- Lever on a micro servo that pulls a rod and so moves a robot arm's elbow.
- Datum: the servo's axis.
- Drive: the stock single-arm horn. Hub 7 mm across; arm 1.5 mm thick, 3 mm in radius at the hub and 2 mm at 15 mm out, with a hole at 13 mm for a 2 mm tapping screw.
- The horn's arm lies on the side away from the servo, and its near face is 3.7 mm from the servo's gear cover.
- Rod: pinned 36 mm out by an M3 screw that passes this lever and is fixed in the rod.
- Stall torque 0.18 N m: 5 N square to the lever at the pin. The rod comes within 10 degrees of the lever's line, where a jam can pull 29 N.
- Dry, indoors. Yearly need: 2,000.

The bought horn brings the spline, so the lever only has to grip the horn without slip. It is engraved and cut by laser in one go from 3 mm acrylic.

A 7.2 mm hole fits over the hub, and the horn's arm lies in a seat engraved 0.3 mm deep, which keys it. One screw through a 2.2 mm hole at 13 mm pins it. With the seat, the lever runs 1 mm clear of the gear cover.

The outline tapers from 6.4 mm radius at the hub to 4 mm at the pin. That leaves 2.8 mm of wall round the hub and 2.4 mm round the 3.2 mm pivot hole. Across the hub hole, 180 N mm gives about 3 MPa.

CAD program (build123d, mm):

```python
"""Elbow crank."""

import math
from build123d import *

T = 3  # acrylic sheet
PLAY = 0.2  # hub in its hole, and the horn's arm in its seat
CLEAR = 3.2  # an M3 screw passes, or is the pin
FINE_HOLE = 2.2  # a 2 mm screw passes
ENGRAVED = 0.3  # depth of the seats that the laser engraves
HUB_D = 7
HORN_REACH = 15
HORN_TIP_R = 2
HORN_ROOT_R = 3
HORN_SCREW_AT = 13
SEAT_L = HORN_REACH + HORN_TIP_R + PLAY  # length of the seat for the horn's arm, from the servo's axis
SEAT_ROOT = HORN_ROOT_R + PLAY / 2
SEAT_END = SEAT_ROOT - (HORN_ROOT_R - HORN_TIP_R) * SEAT_L / HORN_REACH
TAIL = CRANK_L = 36  # from the servo's axis to the rod's pin; TAIL is not used here
ROD_W = 8
BOSS_R = 6.4


def polar(r, angle, origin=(0, 0)):
    return (origin[0] + r * math.cos(math.radians(angle)), origin[1] + r * math.sin(math.radians(angle)))


def holes(d, *points):
    with Locations(*points):
        Circle(d / 2, mode=Mode.SUBTRACT)


def taper(r0, length, r1, angle=0):
    """A lever from a hub at the origin to a smaller end, with straight flanks."""
    lean = math.degrees(math.acos((r0 - r1) / length))
    end = polar(length, angle)
    Circle(r0)
    with Locations(end):
        Circle(r1)
    Polygon(polar(r0, angle - lean), polar(r1, angle - lean, end), polar(r1, angle + lean, end), polar(r0, angle + lean), align=None)


def horn_holes():
    """The holes for a horn's hub, and for the screw that pins its arm."""
    holes(HUB_D + PLAY, (0, 0))
    holes(FINE_HOLE, (HORN_SCREW_AT, 0))


def horn_seat():
    """The engraved seat that keys a horn's arm to its lever."""
    with BuildSketch(Plane.XY.offset(T)) as seat:
        Polygon((0, -SEAT_ROOT), (SEAT_L, -SEAT_END), (SEAT_L, SEAT_END), (0, SEAT_ROOT), align=None)
    return seat.sketch


seat = horn_seat()
with BuildPart() as crank:
    with BuildSketch():
        taper(BOSS_R, CRANK_L, ROD_W / 2)
        horn_holes()
        holes(CLEAR, (CRANK_L, 0))
    extrude(amount=T)
    extrude(seat, amount=-ENGRAVED, mode=Mode.SUBTRACT)

result = crank.part
```
